A servo has to turn a thin tube that tilts an airship's propeller, with 0.83 N·m at most, when it stalls. Measured from the face of the servo's disc horn, the tube begins at 7.4 mm. It is 10 mm outside, its bore is reamed to 8 mm for a depth of 22, and an M2 screw crosses it 10 mm from its end. The horn is 21 mm across, with a recess in its middle, 6 mm across and 1.7 mm deep, and two M2.5 threads on a 16 mm circle. The joining piece must hold the two in line, and let the tube be drawn off with that one screw out. It flies, so it should be small; 24 are needed a year.

Running true is what counts here, and every surface that matters is round, so I turn it from 6061 bar.

A pilot 5.95 mm across and 1.2 high centres it in the horn's recess. A flange of the horn's own 21 mm, 3 mm thick, takes the two M2.5 screws. Behind it a neck as thick as the tube, 10 mm, gives the tube a shoulder at 7.4 mm and leaves 0.75 mm beside the screw heads.

The spigot is 7.95 mm thick and 18 long. That is 0.05 mm of play in the reamed bore: close enough to run true, loose enough to draw off by hand. Its end is chamfered.

The cross hole is 2.2 mm, 10 mm along the spigot. At stall the screw carries 0.83 N·m / 8 mm = 104 N on each side, about 60 MPa in its core.

The part in CadQuery (millimetres):

```python
"""Coupling."""

import math
import cadquery as cq

CLEAR = {2: 2.2, 2.5: 2.7, 3: 3.4, 4: 4.5, 5: 5.5, 6: 6.6, 8: 9}
HORN_D = 21
HORN_PCD = 16
HORN_RECESS = 6
HORN_PILOT = 1.2
COUPLING_T, COUPLING_NECK, COUPLING_SPIGOT, COUPLING_PLAY, CROSS_AT = 3, 7.4, 18, 0.05, 10
SHAFT_D = 10
SHAFT_BORE = 8


def circle_of(pcd, count, start=0):
    turns = [math.radians(start + 360 * k / count) for k in range(count)]
    return [(pcd / 2 * math.cos(t), pcd / 2 * math.sin(t)) for t in turns]


def turned(*profile):
    """A solid of revolution about z through (radius, z) points."""
    return cq.Workplane("XZ").polyline(profile).close().revolve(360, (0, 0, 0), (0, 1, 0))


COUPLING_END, SPIGOT_R = COUPLING_NECK + COUPLING_SPIGOT, (SHAFT_BORE - COUPLING_PLAY) / 2
COUPLING_PROFILE = [(SPIGOT_R - 0.5, COUPLING_END), (SPIGOT_R, COUPLING_END - 0.5), (SPIGOT_R, COUPLING_NECK),
                    (SHAFT_D / 2, COUPLING_NECK), (SHAFT_D / 2, COUPLING_T), (HORN_D / 2, COUPLING_T), (HORN_D / 2, 0)]
COUPLING_PILOT = [((HORN_RECESS - COUPLING_PLAY) / 2 - 0.3, -HORN_PILOT), ((HORN_RECESS - COUPLING_PLAY) / 2, 0.3 - HORN_PILOT), ((HORN_RECESS - COUPLING_PLAY) / 2, 0)]
HORN_SCREWS = circle_of(HORN_PCD, 2)

coupling = (
    turned((0, COUPLING_END), *COUPLING_PROFILE, *COUPLING_PILOT[::-1], (0, -HORN_PILOT))
    .copyWorkplane(cq.Workplane("XY", origin=(0, 0, COUPLING_T)))
    .pushPoints(HORN_SCREWS)
    .hole(CLEAR[2.5])
    .copyWorkplane(cq.Workplane("XZ", origin=(0, -SHAFT_D / 2, COUPLING_NECK + CROSS_AT)))
    .hole(CLEAR[2])
)

result = coupling
```
